Inside the hoist's gearbox two shafts end in mid-air. This bridge carries both ends from the cover.

Stations in mm from the casing's face, angles from the front downward about the drum axis:
- output shaft, on the axis: roller bearing 80 x 16 from 112, with 0.4 float;
- second shaft, 55.7 front and 53.4 down: ball bearing 52 x 15 from 112;
- cover faces at 131: M10 threads at 96, 186, 276°, 8 mm dowels at 105, 285°, all on radius 125.

The second shaft already stands in the cover with its bearing when the bridge goes on; the output shaft follows from the casing's side. The output wheel's teeth, radius 135, end at 103, and its hub, radius 47, at 104. A pinion on the second shaft starts at 134. The third shaft passes 158.4 in front.

At 110 % load the output bearing pushes up with 16.6 x 0.60 + 13.4 x 0.56 = 17.5 kN, the second down with 4.1 kN. Oil splash. 2000 a year.

Two bearing rings on three arms make a shape for casting. I choose ductile iron, since the arms are pulled as well as pressed and a break would drop the gears out of mesh.

The bridge is 23 mm thick, from 108 to 131, and so clears the wheel's teeth by 5 mm, its hub by 4 mm and the pinion by 3 mm. Two arms point almost straight up and down, in line with the main force. Even one alone would see less than 17.5 kN / (16.5 x 23 mm) = 46 MPa beside its holes. The third points to the rear. None points forward, where the third shaft passes.

The output bearing's seat opens toward the casing and the second shaft's toward the cover, as assembly asks. The rings are 14 and 10 mm thick, with 11 mm between the seats.

The screw heads are sunk 9.5 mm. On the plain face they would run into the output wheel; sunk, they stay 3 mm clear of it.

One dowel enters a round hole, the other a slot that points at it, so small errors in their spacing do no harm.

The part in build123d (millimetres):

```python
"""Bearing bridge. It carries the inner ends of the output shaft and the second shaft."""

from math import acos, atan2, cos, degrees, hypot, radians, sin
from types import SimpleNamespace as Sizes
from build123d import *

N7 = 0.02
OUTPUT_FLOAT = 0.4
DRAFT = 1
CUT = Mode.SUBTRACT
BEARING = {"6008": (40, 68, 15), "6204": (20, 47, 14), "6208": (40, 80, 18),
           "6304": (20, 52, 15), "6305": (25, 62, 17), "61904": (20, 37, 9), "61926": (130, 180, 24),
           "NJ213": (65, 120, 23), "NJ307": (35, 80, 21), "NJ1010": (50, 80, 16), "NU204": (20, 47, 14), "NU207": (35, 72, 17),
           "51105": (25, 42, 11), "51106": (30, 47, 11), "51108": (40, 60, 13)}
HELIX = 10


def gear(module, teeth, start, end, shift=0.0, helix=0, angle=20, backlash=None, entry=0):
    """Entry is the chamfer at the start of the teeth."""
    return Sizes(module=module, teeth=teeth, start=start, end=end, shift=shift, helix=helix, angle=angle, entry=entry,
                 backlash=0.06 * module if backlash is None else backlash, r=module * teeth / 2 / cos(radians(helix)))


PINION_1, WHEEL_1 = gear(2, 13, 178, 206, 0.3, HELIX), gear(2, 63, 180, 204, -0.3, -HELIX)
PINION_2, WHEEL_2 = gear(3, 19, 134, 172, 0, -HELIX), gear(3, 57, 136, 170, 0, HELIX)
PINION_3, WHEEL_3 = gear(4, 13, 51, 105, 0.3, HELIX), gear(4, 65, 53, 103, -0.3, -HELIX)
CENTRES_1, CENTRES_2, CENTRES_3 = PINION_1.r + WHEEL_1.r, PINION_2.r + WHEEL_2.r, PINION_3.r + WHEEL_3.r
SECOND_ANGLE = acos((CENTRES_1 ** 2 + CENTRES_3 ** 2 - CENTRES_2 ** 2) / (2 * CENTRES_1 * CENTRES_3))
MAIN = (0, 0)
SECOND = (CENTRES_1 * cos(SECOND_ANGLE), CENTRES_1 * sin(SECOND_ANGLE))
BRIDGE_SPAN, BRIDGE_BEARING_AT, BRIDGE_ARMS, BRIDGE_SCREW_R = (108, 131), 112, (100, 190, 280), 125
BRIDGE_SHOULDER = BRIDGE_BEARING_AT + BEARING["NJ1010"][2] + OUTPUT_FLOAT
BRIDGE_SCREW_SEAT = 9.5
DOWEL_DEPTH = 13
DOWEL_D, DOWEL_SLOT = 8, 3  # ISO 2338; the second pin of each pair stands in a slot that is so much longer than wide
DOWEL_SLIP = DOWEL_D + 0.03


def polar(r, angle):
    return r * cos(radians(angle)), r * sin(radians(angle))


def ring_of(r, angles):
    return [polar(r, angle) for angle in angles]


BRIDGE_SCREWS = ring_of(BRIDGE_SCREW_R, [angle - 4 for angle in BRIDGE_ARMS])
BRIDGE_DOWELS = ring_of(BRIDGE_SCREW_R, [angle + 5 for angle in BRIDGE_ARMS[::2]])


def outline(*corners):
    """A polygon; a third number rounds that corner."""
    with BuildSketch(mode=Mode.PRIVATE) as sketch:
        Polygon(*[corner[:2] for corner in corners], align=None)
        for x, y, radius in [corner for corner in corners if len(corner) == 3]:
            fillet(sketch.vertices().sort_by_distance((x, y, 0))[0], radius)
    return sketch.sketch


def wrapped(*circles):
    """The outline of a band drawn tight round circles (x, y, radius), listed anticlockwise."""
    pairs = list(zip(circles, circles[1:] + circles[:1]))
    normals = [degrees(atan2(b[1] - a[1], b[0] - a[0]) - acos((a[2] - b[2]) / hypot(b[0] - a[0], b[1] - a[1]))) for a, b in pairs]

    def on(circle, angle):
        return Vector(*circle[:2]) + Vector(*polar(circle[2], angle))

    with BuildSketch(mode=Mode.PRIVATE) as sketch:
        with BuildLine():
            for k, (a, b) in enumerate(pairs):
                before, after = normals[k - 1], normals[k]
                ThreePointArc(on(a, before), on(a, before + (after - before) % 360 / 2), on(a, after))
                Line(on(a, after), on(b, after))
        make_face()
    return sketch.sketch


def pad(sketch, start, end, mode=Mode.ADD, at=Location()):
    """Extrudes a sketch between two stations."""
    plane = Plane(at).offset(start)
    extrude(plane * sketch, end - start, dir=plane.z_dir, mode=mode)


def boss(d, start, end, at=(MAIN,), mode=Mode.ADD):
    """Round bosses between two stations, at points or places."""
    with Locations(*at), Locations((0, 0, (start + end) / 2)):
        Cylinder(d / 2, end - start, mode=mode)


def bore(d, start, end, at=(MAIN,)):
    boss(d, start, end, at, CUT)


def lead_in(d, station, way, at=MAIN, edge=1):
    """The chamfer at the mouth of a bore that opens that way along z."""
    with Locations(Pos(*at, station - way * edge / 2)):
        Cone(*(d / 2, d / 2 + edge)[::way], edge, mode=CUT)


def drafted(sketch, start, end, angle=DRAFT, corner=0):
    """A body that narrows from start to end, where its edge is rounded."""
    with BuildPart(mode=Mode.PRIVATE) as part:
        extrude([face if face.normal_at().Z > 0 else -face for face in sketch.faces()], abs(end - start), taper=angle)
        if corner:
            fillet(part.edges().group_by(Axis.Z)[-1], corner)
        if end < start:
            mirror(about=Plane.XY, mode=Mode.REPLACE)
    return Pos(0, 0, start) * part.part


def kinks(sketch):
    """The corners of a sketch at which its edges do not run on smoothly."""
    def sharp(vertex):
        a, b = [edge % end for edge in sketch.edges() for end in (0, 1) if (edge @ end - Vector(vertex)).length < 1e-4]
        return a.cross(b).length > 0.05

    return sketch.vertices().filter_by(sharp)


def dowel_slot(dowels):
    """The centres of the ends of the second pin's slot, which points at the first pin."""
    first, second = map(Vector, dowels)
    return [tuple(second + (second - first).normalized() * side * DOWEL_SLOT / 2)[:2] for side in (-1, 1)]


def bridge_outline():
    with BuildSketch(mode=Mode.PRIVATE) as sketch:
        add(wrapped((*MAIN, 54), (*SECOND, 36)))
        with Locations(*[Rot(0, 0, angle) for angle in BRIDGE_ARMS]):
            add(outline((0, -21), (BRIDGE_SCREW_R + 12, -21), (BRIDGE_SCREW_R + 12, 21), (0, 21)))
        fillet(kinks(sketch), 9)
    return sketch.sketch


with BuildPart() as part:
    add(drafted(bridge_outline(), *BRIDGE_SPAN))
    bore(BEARING["NJ1010"][1] - N7, BRIDGE_SPAN[0], BRIDGE_SHOULDER)
    bore(BEARING["6304"][1], BRIDGE_BEARING_AT, BRIDGE_SPAN[1], [SECOND])
    for name, at, face, way in zip(("NJ1010", "6304"), (MAIN, SECOND), BRIDGE_SPAN, (-1, 1)):
        bore(BEARING[name][1] - 8, *BRIDGE_SPAN, [at])
        lead_in(BEARING[name][1], face, way, at)
    bore(11, *BRIDGE_SPAN, BRIDGE_SCREWS)
    bore(17.5, BRIDGE_SPAN[0], BRIDGE_SPAN[0] + BRIDGE_SCREW_SEAT, BRIDGE_SCREWS)
    bore(DOWEL_SLIP, *BRIDGE_SPAN, BRIDGE_DOWELS[:1])
    pad(wrapped(*[(*end, DOWEL_SLIP / 2) for end in dowel_slot(BRIDGE_DOWELS)]), BRIDGE_SPAN[1] - DOWEL_DEPTH, BRIDGE_SPAN[1], CUT)

result = part.part
```
